Closes the left side of a fuse disconnector's pole, 35 mm wide, once its contacts and fuse carrier lie in the main case half. We need 150,000 a year.

Datum: x from the pole's middle, y forward from the rail's lips, z up.

- The main half ends at x −7. Its outer walls run on to x −15.55, with their outer face 1.1 mm inside the case's outline.
- Its back wall is the exception. It keeps the full outline and runs on to x −17.5 at z 56.4 to 90.9 and 95.1 to 118.4, to x −12.35 between these, and to x −10.25 below them.
- It offers four sockets, 5.3 mm wide and 7.8 deep, at (y, z) 7.4, 27.6; 8, 98; 37.6, 100; 37.6, 26.7. Tubular rivets of 3 mm, with 4.5 mm heads, pass through them and grip 28.2 mm, centred on x 0.
- The next pole touches at x −17.5; nothing may stand out there.
- Two knurled pins of 3 mm, 16 long, join the poles. Half of each is pressed into this side, at (y, z) 7.4, 33.6 and 13, 85.
- The carrier's 4.05 mm stub turns at y 41.5, z 55.9.
- Share the rail's upper lip, at z 91.4, with the main half.
- Guide the rail latch, whose runners reach x −12.2 and slide between z 7.5 and 51, and the two terminal cages, 25 mm wide and 13 high, at z 16.5 and 112. Hold the contacts' edges, at x −9.
- Creepage to the rivets and through the joint matters: 690 V.
- Cooling air passes through 2 mm slots in both ends, at y 26, 30, 34 and 38.

I mould this half in PA6-GF30 V0, which insulates and resists flame. A two-plate mould is enough because every feature runs along x, including the vents: they are notches in the skirt's edge, so they need no slides.

The skirt is 1.02 mm thick at its root and 0.93 at its edge, and goes over the main half's walls with 0.13 mm of play, draft included. This keeps the outside flush and makes the leakage path follow the overlap. The side wall is 1.8 mm. Where the main half keeps the back out to the side, there is no skirt and the joint is only those 1.8 mm deep. The nearest terminal cage lies 8.9 mm inside it, so 10.7 mm remain to the outside.

Four spigots, 5.2 mm across and 7.5 long, enter the 5.3 mm sockets. They locate the cover and surround the rivets, so the path from live parts to the brass isn't a straight gap. Counterbores of 5.6 mm start at x −14.1 and sink the 0.5 mm rivet heads 2.9 mm below the side, clear of the next pole.

The hook reaches 3 mm behind the rail's lip. The stub turns in a 4.25 mm hole.

The model, in CadQuery:

```python
"""Cover."""

import cadquery as cq
from math import atan2, cos, degrees, dist, radians, sin, sqrt, tan


def turned(point, angle, origin=(0, 0)):
    """A point of a side profile, turned about the origin of its own frame and set down at origin."""
    c, s = cos(radians(angle)), sin(radians(angle))
    return origin[0] + c * point[0] - s * point[1], origin[1] + s * point[0] + c * point[1]


PITCH = 35
SIDE = PITCH / 2
BACK, BOTTOM, TOP = -5, 4, 124.5
BEVEL_DEPTH, BEVEL_HEIGHT = 6, 3.5
COLLAR_HEIGHT, COLLAR_FOOT, COLLAR_TOP = 2.2, 18.4, 15.8
COLLAR_FRONT = 20.5
SEAM, SEAM_GAP = -7, 0.15  # between shell and cover
SEAM_TOP, SEAM_SLANT, SEAM_HOOK = 119.2, 0.8, 95
PARTING = 12.5  # of the moulds, at the inner faces of the hooks
LAND = 0.1
WALL, RIB = 2.6, 1.6
SKIRT = 1.05
DRAFT, CORNER = 0.5, 2.6
INSIDE = SIDE - 1.8  # inner face of a side wall
VENT, VENT_LENGTH, VENT_Y = 2, 22, (26, 30, 34, 38)
RAIL_Z = 73.9
RAIL = 35
RECESS = 35.5
RECESS_HIGH = RAIL_Z + RAIL / 2
RECESS_LOW = RECESS_HIGH - RECESS
LIP_SLOT, HOOK_REACH = 1.3, 3
CHANNEL, CHANNEL_STEP_Z, CHANNEL_DEEP = 10.4, 37.3, 1
GUIDE_BEVEL, GUIDE_ROUND = 4.1, 3
GUIDE_WALL, GROOVE_Y, GROOVE_Z = 1.9, -2.6, (7, 52)
SHOULDER, NOSE_FRONT, HOOD_FRONT, HANDLE_FRONT = 44, 60, 71, 75
NOSE_HEIGHT = 45
NOSE_LOW, NOSE_HIGH = RAIL_Z - NOSE_HEIGHT / 2, RAIL_Z + NOSE_HEIGHT / 2
SILL, HOOD_EDGE, HOOD_RAMP = NOSE_LOW - 5, 82.6, 24  # the ramp under the hood's edge pushes a proud link home
PIVOT = (41.5, NOSE_LOW + 4.5)
LEAN = 25
HOOD_R = NOSE_HIGH - PIVOT[1]
PIVOT_HOLE = 4.25
AXIS_Y = -9.2
COPPER = 1.6
STRIP_PLAY = 0.15
TAIL_WIDTH = 18
CAGE = 2
CAGE_INSIDE = 21
CAGE_LENGTH = 13
CAGE_PLAY = 0.3
CAGE_RIB = 2
CAGE_RIB_Y = (13.5, 18)
MOUTH_DEPTH = 6
TERMINAL_Z = (BOTTOM + MOUTH_DEPTH + CAGE_LENGTH / 2, TOP - MOUTH_DEPTH - CAGE_LENGTH / 2)
CAGE_END, OUTWARD = CAGE_LENGTH / 2 + CAGE_PLAY, (-1, 1)
RIB_OFF = (RIB + STRIP_PLAY) / 2  # from a strip to the middle of the rib that holds it
JAW_WIDTH = 13
JAW_LENGTHS = (15.7, 20)
TOE = 10
BAND_WIDTH = 10
TILTS = (25, -90 - LEAN)
GRIPS = ((AXIS_Y - 3.5, -20.4), (AXIS_Y + 4.5, 25.7))  # where the flares begin, in the carrier: well past the link's axis
CLIPS = [(tilt, turned((0, -length), tilt, turned(grip, -LEAN, PIVOT))) for tilt, length, grip in zip(TILTS, JAW_LENGTHS, GRIPS)]
RIVETS = [(7.4, 27.6), (8, 98), (37.6, 100), (37.6, 26.7)]
RIVET_GRIP = 28.2
RIVET_HOLE, COUNTERBORE, RIVET_SEAT = 3.1, 5.6, RIVET_GRIP / 2
BOSS_D = 7.6
SPIGOT_D = 5.2
SPIGOT_LENGTH = 7.5
PIN_D = 3
PIN_HOLE = 2.97
PIN_LENGTH = 16
PIN_PLAY = 0.3
PIN_FLOOR = SIDE - PIN_LENGTH / 2 - PIN_PLAY
JOINS = [(7.4, 33.6), (13, 85)]
CAGE_X = (CAGE_INSIDE + CAGE) / 2


def outline(*points):
    return cq.Workplane("YZ").polyline(points).close()


def patch(ys, zs):
    low, high = sorted(zs)
    return outline((ys[0], low), (ys[1], low), (ys[1], high), (ys[0], high))


def rib(start, end, width=RIB):
    middle = ((start[0] + end[0]) / 2, (start[1] + end[1]) / 2)
    angle = degrees(atan2(end[1] - start[1], end[0] - start[0]))
    return cq.Workplane("YZ").pushPoints([middle]).slot2D(dist(start, end) + width, width, angle)


def along(start, end, t):
    """The point at t on the line from start (0) through end (1)."""
    return start[0] + t * (end[0] - start[0]), start[1] + t * (end[1] - start[1])


def widening(start, end):
    return abs(end - start) * tan(radians(DRAFT))


def drafted(profile, start, end, margin=0):
    """A convex side profile, grown by margin and drawn along x from start to end, narrowing as it goes."""
    wire = profile.val().translate(cq.Vector(start, 0, 0))
    if margin:
        wire = wire.offset2D(margin, "intersection")[0]
    return cq.Workplane(obj=cq.Solid.extrudeLinear(wire, [], cq.Vector(end - start, 0, 0), DRAFT))


def hollow(profile, start, end):
    """The same, widening: the room that a core leaves."""
    return drafted(profile, end, start, widening(start, end))


def drafted_disc(at, d, start, end):
    return cq.Workplane(obj=cq.Solid.makeCone(
        d / 2, d / 2 - widening(start, end), abs(end - start), cq.Vector(start, *at), cq.Vector(end - start, 0, 0)))


def hollow_disc(at, d, start, end):
    return drafted_disc(at, d + 2 * widening(start, end), end, start)


def case_solid(start, end, wall=0):
    """The case less a wall, narrowing from start to end; made of convex pieces that overlap."""
    middle = SHOULDER / 2
    body = (
        cq.Workplane("YZ")
        .moveTo(CHANNEL_DEEP, BOTTOM)
        .lineTo(SHOULDER - CORNER, BOTTOM)
        .tangentArcPoint((CORNER, CORNER))
        .lineTo(SHOULDER, TOP - CORNER)
        .tangentArcPoint((-CORNER, CORNER))
        .lineTo(middle / 2, TOP)
        .lineTo(CHANNEL_DEEP, RECESS_HIGH)
        .close()
    )
    upper_back = outline((BACK, RECESS_HIGH), (middle, RECESS_HIGH), (middle, TOP), (BACK + BEVEL_DEPTH, TOP),
                         (BACK, TOP - BEVEL_HEIGHT))
    recess_back = patch((0, middle), (CHANNEL_STEP_Z, RECESS_HIGH + 10))
    nose = outline((middle, NOSE_LOW), (NOSE_FRONT - 4, NOSE_LOW), (NOSE_FRONT, NOSE_LOW + 6), (NOSE_FRONT, RAIL_Z),
                   (middle, RAIL_Z))

    # the hood: straight in front, round about the pivot behind
    bend = (HOOD_FRONT - 6, PIVOT[1] + sqrt(HOOD_R**2 - (HOOD_FRONT - 6 - PIVOT[0])**2))
    chin, brow = (HOOD_FRONT, HOOD_EDGE - 2), (HOOD_FRONT, HOOD_EDGE + 2)
    low, high = along(chin, (NOSE_FRONT, RAIL_Z - 4), 3), along(brow, bend, 1.5)
    beyond = along(PIVOT, bend, 1.5)
    sector = outline(PIVOT, beyond, (PIVOT[0] - 10, beyond[1])).extrude(PITCH, both=True)
    front = drafted(outline(low, chin, brow, high, (low[0], high[1])), start, end, -wall).cut(sector)
    dome = drafted_disc(PIVOT, 2 * (HOOD_R - wall), start, end).intersect(sector)
    hood = front.union(dome, tol=1e-5)

    solid = drafted(body, start, end, -wall)
    for profile in (upper_back, recess_back, nose):
        solid = solid.union(drafted(profile, start, end, -wall))
    return solid.union(hood)


def case_room(wall):
    """The inside of a case half, with the opening for the carrier; the hood's end is the stop when shut."""
    sill, edge = (SHOULDER - 1, SILL), (HOOD_FRONT, HOOD_EDGE)
    corner = (SHOULDER - 4, PIVOT[1])
    slope = outline(turned((0, -6), -LEAN, sill), turned((0, 6), -LEAN, sill), corner)
    opening = outline((SHOULDER - 4, SILL), (HANDLE_FRONT, SILL), turned((2, 0), -HOOD_RAMP, edge),
                      turned((-8, 0), -HOOD_RAMP, edge), corner)
    return (
        case_solid(SEAM, -INSIDE, wall - widening(-INSIDE, SEAM))
        .union(hollow(opening, -INSIDE, SEAM))
        .union(hollow(slope, -INSIDE, SEAM))
    )


def back_wall_zone(gap):
    """What the shell keeps of the back beyond the seam: the cover's corner, hook and guide are let into it."""
    hook, guide, edge = SEAM_GAP - PARTING, SEAM_GAP - CHANNEL, -SIDE - 1
    inner = WALL - 0.2
    plate = outline((inner, CHANNEL_STEP_Z + inner), (SHOULDER, CHANNEL_STEP_Z + inner), (SHOULDER, TOP), (BACK + inner, TOP),
                    (BACK + inner, RECESS_HIGH + inner), (inner, RECESS_HIGH + inner)).extrude(-PITCH)
    return (
        cq.Workplane("XZ", origin=(0, BACK - 1, 0))
        .polyline([(SEAM, SEAM_TOP), (edge, SEAM_TOP - SEAM_SLANT), (edge, SEAM_HOOK + 0.1), (hook, SEAM_HOOK),
                   (hook, RECESS_HIGH - 0.4), (edge, RECESS_HIGH - 0.5), (edge, RECESS_LOW + 0.5), (guide, RECESS_LOW + 0.4),
                   (guide, 0), (SEAM, 0)])
        .close()
        .offset2D(gap, "intersection")
        .extrude(-(1 - BACK + CHANNEL_DEEP + WALL - 0.5 + gap))
        .cut(plate)
    )


# collar round the upper cable mouth
collar_back = BACK + BEVEL_DEPTH * (1 + COLLAR_HEIGHT / BEVEL_HEIGHT)
foot_back, foot_front = BACK + BEVEL_DEPTH, COLLAR_FRONT + 1
collar = (
    cq.Workplane("XY", origin=(0, 0, TOP - 0.3))
    .moveTo(0, (foot_back + foot_front) / 2)
    .rect(COLLAR_FOOT, foot_front - foot_back)
    .workplane(offset=COLLAR_HEIGHT + 0.3)
    .moveTo(0, (collar_back + COLLAR_FRONT) / 2)
    .rect(COLLAR_TOP, COLLAR_FRONT - collar_back)
    .loft(ruled=True)
    .cut(cq.Workplane("XY", origin=(SEAM + SIDE, 0, TOP)).box(PITCH, 2 * PITCH, PITCH))
)

# latch guide, grooved inside and cored outside
guide = (
    cq.Workplane("YZ")
    .moveTo(GUIDE_WALL, BOTTOM)
    .lineTo(GUIDE_WALL, RECESS_LOW)
    .lineTo(-LIP_SLOT, RECESS_LOW)
    .lineTo(BACK, RECESS_LOW - GUIDE_BEVEL)
    .lineTo(BACK, BOTTOM + GUIDE_ROUND)
    .tangentArcPoint((GUIDE_ROUND, -GUIDE_ROUND))
    .close()
)

cover = (
    case_solid(-PARTING, -SIDE)
    .union(case_solid(-PARTING, SEAM))
    .union(collar)
    .union(drafted(guide, -PARTING, -SIDE))
    .union(drafted(guide, -PARTING, -CHANNEL))
    .cut(hollow(patch((GROOVE_Y, -LAND), GROOVE_Z), -PARTING, -CHANNEL))
    .cut(hollow(patch((BACK + GUIDE_WALL, 0), GROOVE_Z), -PARTING - GUIDE_WALL, -SIDE))
    .cut(case_room(SKIRT))
    .cut(hollow_disc(PIVOT, PIVOT_HOLE, -INSIDE, -SIDE))
    .cut(back_wall_zone(SEAM_GAP))
)

# the rail hook, bosses, and low ribs that guide cages and contacts
strip_edge = -(TAIL_WIDTH / 2 + STRIP_PLAY)
tip = RECESS_HIGH - HOOK_REACH
cover = cover.union(drafted(outline((BACK, tip), (-LIP_SLOT - 0.6, tip), (-LIP_SLOT, tip + 1), (-LIP_SLOT, RECESS_HIGH + 1),
                                    (BACK, RECESS_HIGH + 1)), -PARTING, -SIDE))
for at in RIVETS:
    cover = cover.union(drafted_disc(at, BOSS_D, -INSIDE, SEAM))
for at in JOINS:
    cover = cover.union(drafted_disc(at, PIN_D + 2 * RIB + 0.2, -INSIDE, RIB - PIN_FLOOR))
for z, out, clip in zip(TERMINAL_Z, OUTWARD, CLIPS):
    inner, outer = z - out * (CAGE_END + 2.6), z + out * (CAGE_LENGTH / 2 + MOUTH_DEPTH - WALL - CAGE_PLAY)
    for y in CAGE_RIB_Y:  # upright, so that air rises beside the cage; their raised ends hold it against the cable's pull
        ys = (y - CAGE_RIB / 2, y + CAGE_RIB / 2)
        cover = cover.union(drafted(patch(ys, (inner, outer)), -INSIDE, -(CAGE_X + CAGE / 2 + CAGE_PLAY)))
        for zs in ((inner, z - out * CAGE_END), (z + out * CAGE_END, outer)):
            cover = cover.union(drafted(patch(ys, zs), -INSIDE, strip_edge))
    toe_rib = rib(turned((TOE - 1, 0.5), *clip), turned((TOE - 1, -COPPER - 0.5), *clip))
    cover = cover.union(drafted(toe_rib, -INSIDE, strip_edge))

for clip in CLIPS:  # these hold the contacts' other edges
    for start in ((JAW_WIDTH / 2 + 1, RIB_OFF), (BAND_WIDTH / 2 + 1, -COPPER - RIB_OFF)):
        line = turned(start, *clip), turned((TOE + 1, start[1]), *clip)
        cover = cover.union(drafted(rib(*line), -INSIDE, SEAM))

for y in VENT_Y:  # the skirt is notched over the vents
    for zs in ((BOTTOM - 1, BOTTOM + WALL), (TOP - WALL, TOP + 1)):
        cover = cover.cut(hollow(patch((y - VENT / 2, y + VENT / 2), zs), -VENT_LENGTH / 2, SEAM))

for at in RIVETS:  # spigots locate the cover and lengthen the creepage path to the rivets
    cover = cover.union(drafted_disc(at, SPIGOT_D, SEAM, SEAM + SPIGOT_LENGTH))

# rivet holes with their counterbores, and blind holes for the joining pins
for at in RIVETS:
    cover = (
        cover.cut(hollow_disc(at, RIVET_HOLE, -PARTING, SIDE))
        .cut(hollow_disc(at, RIVET_HOLE, -PARTING, -SIDE))
        .cut(hollow_disc(at, COUNTERBORE, -RIVET_SEAT, -SIDE))
    )
pin_holes = cq.Workplane("YZ", origin=(-PIN_FLOOR, 0, 0)).pushPoints(JOINS).circle(PIN_HOLE / 2).extrude(-PIN_LENGTH)

result = cover.cut(pin_holes)
```
